A tow crimper head stands on this part, which carries the lower roll, 120 mm across and 20 wide; x runs along the roll from its middle, y toward the inlet from its axis, z up from the bedplate. It meets four M10 bolts at x ±88, y -115 and 75; two 90 mm bearing housings at z 85, flanged at x ±102.5, with removable caps 45 mm wide; 8 mm frame dowels at x ±92.5, y -140 (z 9, 76) and y 150 (z 30, 65); and, on top, pivot stands (x ±87.5, y 90-149), M14 stop screws (x ±80.5, y -116), blade guides (x ±23-56.5, y -140 to -66) and an inlet block (x ±35, y 86-122). In front, at y -140, it meets the bracket that sets the blade (x ±26, z 66-101). The roll presses down with 8.7 kN, the stands pull up with 2.8 kN and the frames with 5.5 kN, everything is hosed down, and 40 are needed yearly.

Forty a year don't pay for a casting pattern, so I flame-cut C45 plate, relieve it, mill it and nickel plate it against the wet. The block ends at z = 85 mm, on the roll's axis, so the roll lifts out once the upper carrier, inlet, blade, caps, drive hub, bearing covers and the housing screws under them are off. Each half seat is 45 mm long, and both are ground in line with the caps on.

A well through the full height leaves 3 mm in front of the roll and drains it, through an opening that the bedplate needs there; on a closed bedplate water would stand 15 mm deep, up to the window's sill. The front window removes about 114 x 49 x 77 mm, or 3.3 kg, and leaves a 21 mm deck for the guides. Pockets at the front corners leave 15 mm under the foot bolts and 21 mm of thread for the stop screws, whose ends can move down into them. The rear underside is raised 20 mm, so that M8 x 60 screws reach the stands from below.

CAD program (CadQuery, mm):

```python
"""Base."""

from math import cos, radians, sin
import cadquery as cq

PITCH = {3: 0.5, 4: 0.7, 5: 0.8, 6: 1, 8: 1.25, 10: 1.5, 12: 1.75}  # ISO 261 coarse
CORE = {3: 2.5, 4: 3.3, 5: 4.2, 6: 5, 8: 6.8, 10: 8.5, 12: 10.2}
CLEAR = {4: 4.5, 5: 5.5, 6: 6.6, 8: 9, 10: 11}  # ISO 273 medium
SINK_D = {4: 8, 5: 9, 6: 11, 8: 14.5, 10: 17.5}
SINK = {4: 4.5, 5: 5.5, 6: 6.5, 8: 8.5, 10: 11}
POINT = 0.3  # a drill's point, in diameters
DOWEL_D = 5
PIN_GRIP = 0.02
DOWEL_DEPTH = 7  # for one half of a 5 x 12 dowel
HALF_W = 102.5
FRONT, BACK = -140, 150
LOWER_Z = 85
WINDOW_X, WINDOW_Z, WINDOW_R = 57, (15, 64), 12
WELL_X, WELL_Y, WELL_R = 57.5, (-63, 80), 11  # opening round the lower roll
FOOT_POCKET_X, FOOT_POCKET_Y, FOOT_POCKET_R = 73, -96, 10.5
FOOT_X, FOOT_Y = 88, (-115, 75)
HEEL_Y, HEEL_Z = 92, 20
SUMP_X, SUMP_Y, SUMP_H = 82, 50, 20  # the opening widens underneath
MARK_X, MARK_Z, MARK = 65, 35, (6, 1.5, 0.5)  # setting marks beside the window
FRAME_T = 20
FRAME_X = HALF_W - FRAME_T / 2
SLEEVE_D = 8
SLEEVE_SEAT = 4
SPACER_T = 4
POST_THREAD = 11  # behind the frame dowels
FRONT_SCREW_Z, REAR_SCREW_Z = (9, 76), (30, 65)
SHELF_T = 17.5
STAND_T = 30
STAND_X = HALF_W - STAND_T / 2
STAND_SCREW_Y, STAND_DOWEL_Y, STAND_SINK = (102, 122), (112, 140), 18
STOP_X, STOP_Y = 80.5, -116  # a stop on each side keeps the loaded carrier from twisting
STOP_THREAD = 14
CAP_W = HALF_W - WELL_X
CAP_X = HALF_W - CAP_W / 2
CAP_SCREW_X = 12
CAP_SCREW_Y = 50
CAP_DOWEL_DEPTH = 11  # in base and carrier, reamed through the cap once it is screwed on
SEAT_D = 90  # ISO 286 H6, ground in line with the caps on, which then belong to their seats
COVER_PCD = 110
FLANGE_ANGLES = (120, 240)  # screws under the covers
GUIDE_L = 74
GUIDE_Y = FRONT + GUIDE_L / 2  # middle of the blade guides
GUIDE_SCREW_X, GUIDE_SCREW_Y = 45, [GUIDE_Y + n * 26 for n in (-1, 0, 1)]
GUIDE_DOWEL_X = 51
GUIDE_DOWEL_Y = [GUIDE_Y + n * 20 for n in (-1, 1)]
BRACKET_SCREW_X, BRACKET_SCREW_Z = 13, -10
INLET_SCREW_X, INLET_SCREW_Y = 28, (92, 104)
BLOCK_DOWEL_X, BLOCK_DOWEL_Y = 20, 116  # locate the inlet block on the base
UP, DOWN = (0, 0, 1), (0, 0, -1)
RIGHT = (1, 0, 0)
FORE, AFT = (0, -1, 0), (0, 1, 0)
SIDES = (-1, 1)


def oblong(x, y, z, axis, radius):
    """A block between pairs of limits, its edges along the axis rounded."""
    return (
        cq.Workplane("XY")
        .box(x[1] - x[0], y[1] - y[0], z[1] - z[0], centered=False)
        .translate((x[0], y[0], z[0]))
        .edges("|" + axis)
        .fillet(radius)
    )


def drill(body, places, way, d, depth, point=False):
    way = cq.Vector(*way)
    tools = []
    for place in places:
        start = cq.Vector(*place)
        tool = cq.Solid.makeCylinder(d / 2, depth, start, way)
        if point:
            tool = tool.fuse(cq.Solid.makeCone(d / 2, 0, POINT * d, start + way * depth, way))
        tools.extend(tool.Solids())
    return body.cut(cq.Workplane("XY").newObject(tools))


def tap(body, places, way, d, depth):
    """Blind threads, drilled three pitches deeper."""
    body = drill(body, places, way, CORE[d], depth + 3 * PITCH[d], point=True)
    return drill(body, places, way, d, depth)


def counterbore(body, places, way, d, through, sink=None):
    body = drill(body, places, way, CLEAR[d], through)
    return drill(body, places, way, SINK_D[d], sink or SINK[d])


def dowel_holes(body, places, way, grip=0):
    """For one half of a 5 x 12 dowel."""
    return drill(body, places, way, DOWEL_D - grip, DOWEL_DEPTH, point=True)


def circle_of(pcd, angles, z):
    return [(pcd / 2 * cos(radians(a)), pcd / 2 * sin(radians(a)), z) for a in angles]


def split_face(body, z, nip):
    """What base and carrier share on the plane of their roll's axis; nip is 1 if the nip lies above it, else -1."""
    inward = (0, 0, -nip)
    body = drill(body, [(-HALF_W, 0, z)], RIGHT, SEAT_D, 2 * HALF_W)
    ends = [(i * CAP_X, j * CAP_SCREW_Y) for i in SIDES for j in SIDES]
    body = tap(body, [(x + k * CAP_SCREW_X, y, z) for x, y in ends for k in SIDES], inward, 6, 14)
    body = drill(body, [(x, y, z) for x, y in ends], inward, DOWEL_D - PIN_GRIP, CAP_DOWEL_DEPTH, point=True)
    for side in SIDES:
        flange_holes = [(side * HALF_W, v, z + nip * u) for u, v, _ in circle_of(COVER_PCD, FLANGE_ANGLES, 0)]
        body = tap(body, flange_holes, (-side, 0, 0), 6, 11)
    guide_holes = [(side * GUIDE_SCREW_X, y, z) for y in GUIDE_SCREW_Y for side in SIDES]
    if nip < 0:
        body = drill(body, guide_holes[:4], inward, 6, SHELF_T)
    body = tap(body, guide_holes[4:] if nip < 0 else guide_holes, inward, 6, 12)
    body = dowel_holes(body, [(side * GUIDE_DOWEL_X, y, z) for y in GUIDE_DOWEL_Y for side in SIDES], inward, PIN_GRIP)
    return tap(body, [(side * BRACKET_SCREW_X, FRONT, z + nip * BRACKET_SCREW_Z) for side in SIDES], AFT, 6, 9)


base = (
    cq.Workplane("YZ")
    .polyline([(FRONT, 0), (HEEL_Y, 0), (HEEL_Y, HEEL_Z), (BACK, HEEL_Z), (BACK, LOWER_Z), (FRONT, LOWER_Z)])
    .close()
    .extrude(HALF_W, both=True)
    .cut(oblong((-WINDOW_X, WINDOW_X), (FRONT, 0), WINDOW_Z, "Y", WINDOW_R))
    .cut(oblong((-SUMP_X, SUMP_X), (-SUMP_Y, SUMP_Y), (0, SUMP_H), "Z", WELL_R))
    .cut(oblong((-WELL_X, WELL_X), WELL_Y, (0, LOWER_Z), "Z", WELL_R))
)
foot_pocket = oblong(
    (FOOT_POCKET_X, HALF_W), (FRONT - 2 * FOOT_POCKET_R, FOOT_POCKET_Y), WINDOW_Z, "X", FOOT_POCKET_R
)
base = base.cut(foot_pocket).cut(foot_pocket.mirror("YZ"))
marks = (
    cq.Workplane("XZ", origin=(0, FRONT, 0))
    .pushPoints([(side * MARK_X, MARK_Z) for side in SIDES])
    .slot2D(*MARK[:2])
    .extrude(-MARK[2])
)
base = base.cut(marks)
base = split_face(base, LOWER_Z, 1)
base = drill(base, [(side * FOOT_X, FOOT_Y[0], 0) for side in SIDES], UP, CLEAR[10], WINDOW_Z[0])
base = counterbore(base, [(side * FOOT_X, FOOT_Y[1], LOWER_Z) for side in SIDES], DOWN, 10, LOWER_Z)
for y, heights, inward, seat in (
    (FRONT, FRONT_SCREW_Z, AFT, SLEEVE_SEAT),
    (BACK, REAR_SCREW_Z, FORE, SLEEVE_SEAT + SPACER_T),
):
    post_holes = [(side * FRAME_X, y, z) for side in SIDES for z in heights]
    base = tap(base, post_holes, inward, 6, seat + POST_THREAD)
    base = drill(base, post_holes, inward, SLEEVE_D, seat)
base = counterbore(base, [(side * STAND_X, y, HEEL_Z) for side in SIDES for y in STAND_SCREW_Y], UP, 8, LOWER_Z, STAND_SINK)
base = drill(base, [(side * STAND_X, y, LOWER_Z) for side in SIDES for y in STAND_DOWEL_Y], DOWN, DOWEL_D - PIN_GRIP, 11, point=True)
base = tap(base, [(side * INLET_SCREW_X, y, LOWER_Z) for side in SIDES for y in INLET_SCREW_Y], DOWN, 6, 12)
base = dowel_holes(base, [(side * BLOCK_DOWEL_X, BLOCK_DOWEL_Y, LOWER_Z) for side in SIDES], DOWN, PIN_GRIP)
base = drill(base, [(side * STOP_X, STOP_Y, LOWER_Z) for side in SIDES], DOWN, STOP_THREAD, LOWER_Z - WINDOW_Z[1])

result = base
```
